Behind a power shelf, a bracket carries the connector that grips the rack's busbar. Measured from the shelf's rear face, its middle and its underside, the connector's flange seats 64 mm back, centred at z 23. Its neck, 24 wide and 22 high, must float 3 mm every way, on two M3 shoulder screws at x ±29, and mating loads it with 100 N either way. The bracket fixes to M3 nuts in the rear face at x ±51, z 12 and 34. Live conductors inside it swing out to x ±37. A separate cover closes the top, held by M3 screws through the sides 10 and 55 mm back at z 39.5. Warm air should escape through the bracket, by vents that stop a 6 mm ball. It may not rise above z 46; 10,000 a year.

A folded box open at the top lets the connector be dropped in and its conductors be bolted to it from above. I make it from one blank of 1.2 mm galvanised steel: floor, two sides, end plate, and a 13 mm foot turned out from each side for the rear face. At 87 mm wide it leaves 5 mm between the sides and the conductors at full float.

The end plate has a slot 30 mm wide, open at the top and starting at z 9, which gives the neck its 3 mm. The weak section is at the slot's foot, where 51 mm of plate remains: 100 x 14 / (51 x 1.2² / 6) = 114 MPa. Pressed nuts take the shoulder screws.

Sixteen slots of 12 x 3.6 in each side let air out. Countersinks keep the cover's screws flush.

CAD program (CadQuery, mm):

```python
"""Nose: the bracket behind the shelf. y runs back from the shelf's front, so its rear face is at y = DEPTH."""

import cadquery as cq

HEIGHT, DEPTH = 46, 718.5  # Open Rack V3, 1OU
T, TRAY_T = 1, 1.2  # sheet; bends have an inside radius of one thickness
WALL_TOP = HEIGHT - T
SIDES = (-1, 1)
M3_SINK = (3.2, 5.6, 120)
M3_CLINCH = (3, 4.2, 6.3, 1.5)
PLAY = 0.3
AXIS_Z = HEIGHT / 2
NOSE_W, NOSE_END, NOSE_FOOT = 87, DEPTH + 64, 13
NOSE_FEET = [(s * (NOSE_W / 2 + 7.5), AXIS_Z + dz) for s in SIDES for dz in (-11, 11)]
NOSE_SCREWS = (DEPTH + 10, NOSE_END - 9)
GILL_L = 12
GILL_W = 3.6
CLIP_NECK = (24, 22)
CLIP_FLOAT = 3
CLIP_SCREW = 29
NOSE_SCREW_Z = HEIGHT - 6.5


def bend(strip, outside, inside):
    """Round the two edges of a fold, each given by its middle."""
    near = cq.selectors.NearestToPointSelector
    return strip.edges(near(outside)).fillet(2 * TRAY_T).edges(near(inside)).fillet(TRAY_T)


CLIP_SCREWS = [(s * CLIP_SCREW, AXIS_Z) for s in SIDES]

# floor and side walls
length = NOSE_END - DEPTH - 6
channel = (
    cq.Workplane("XY", origin=(0, DEPTH + 3, 0))
    .box(NOSE_W, length, WALL_TOP, centered=(True, False, False))
    .edges("|Y and <Z")
    .fillet(2 * TRAY_T)
)
inside = (
    cq.Workplane("XY", origin=(0, DEPTH + 3, TRAY_T))
    .box(NOSE_W - 2 * TRAY_T, length, WALL_TOP - TRAY_T, centered=(True, False, False))
    .edges("|Y and <Z")
    .fillet(TRAY_T)
)
channel = channel.cut(inside)

# floor and end plate
end = NOSE_END - TRAY_T
front = (
    cq.Workplane("YZ", origin=(-(NOSE_W - 6) / 2, 0, 0))
    .polyline([
        (DEPTH + PLAY, 0),
        (NOSE_END, 0),
        (NOSE_END, HEIGHT),
        (end, HEIGHT),
        (end, TRAY_T),
        (DEPTH + PLAY, TRAY_T),
    ])
    .close()
    .extrude(NOSE_W - 6)
)
front = bend(front, (0, NOSE_END, 0), (0, end, TRAY_T))

# feet
x = NOSE_W / 2
foot = (
    cq.Workplane("XY", origin=(0, 0, AXIS_Z - 17))
    .polyline([
        (x - TRAY_T, DEPTH + 10),
        (x - TRAY_T, DEPTH),
        (x + NOSE_FOOT, DEPTH),
        (x + NOSE_FOOT, DEPTH + TRAY_T),
        (x, DEPTH + TRAY_T),
        (x, DEPTH + 10),
    ])
    .close()
    .extrude(34)
)
foot = bend(foot, (x - TRAY_T, DEPTH, AXIS_Z), (x, DEPTH + TRAY_T, AXIS_Z))

nose = channel.union(front).union(foot).union(foot.mirror("YZ"))

# side screws
for s in SIDES:
    side = cq.Workplane(cq.Plane(origin=(s * x, 0, 0), xDir=(0, 1, 0), normal=(s, 0, 0)))
    nose = (
        nose.copyWorkplane(side)
        .pushPoints([(y, s * NOSE_SCREW_Z) for y in NOSE_SCREWS])
        .cskHole(*M3_SINK, depth=TRAY_T)
    )

# gills
gills = (
    cq.Workplane("YZ", origin=(-x, (DEPTH + NOSE_END) / 2 + 1, 20))
    .rarray(GILL_L + 1.8, GILL_W + 3.4, 4, 4)
    .slot2D(GILL_L, GILL_W)
    .extrude(NOSE_W)
)

# opening for the clip's neck
neck_z = AXIS_Z - CLIP_NECK[1] / 2 - CLIP_FLOAT
neck = cq.Workplane("XY", origin=(0, end, neck_z)).box(
    CLIP_NECK[0] + 2 * CLIP_FLOAT, TRAY_T, HEIGHT - neck_z, centered=(True, False, False)
)

foot_holes = (
    cq.Workplane("XZ", origin=(0, DEPTH + TRAY_T, 0))
    .pushPoints(NOSE_FEET)
    .circle(3.4 / 2)
    .extrude(TRAY_T)
)
nut_holes = (
    cq.Workplane("XZ", origin=(0, NOSE_END, 0))
    .pushPoints(CLIP_SCREWS)
    .circle(M3_CLINCH[1] / 2)
    .extrude(TRAY_T)
)

result = nose.cut(gills).cut(neck).cut(foot_holes).cut(nut_holes)
```
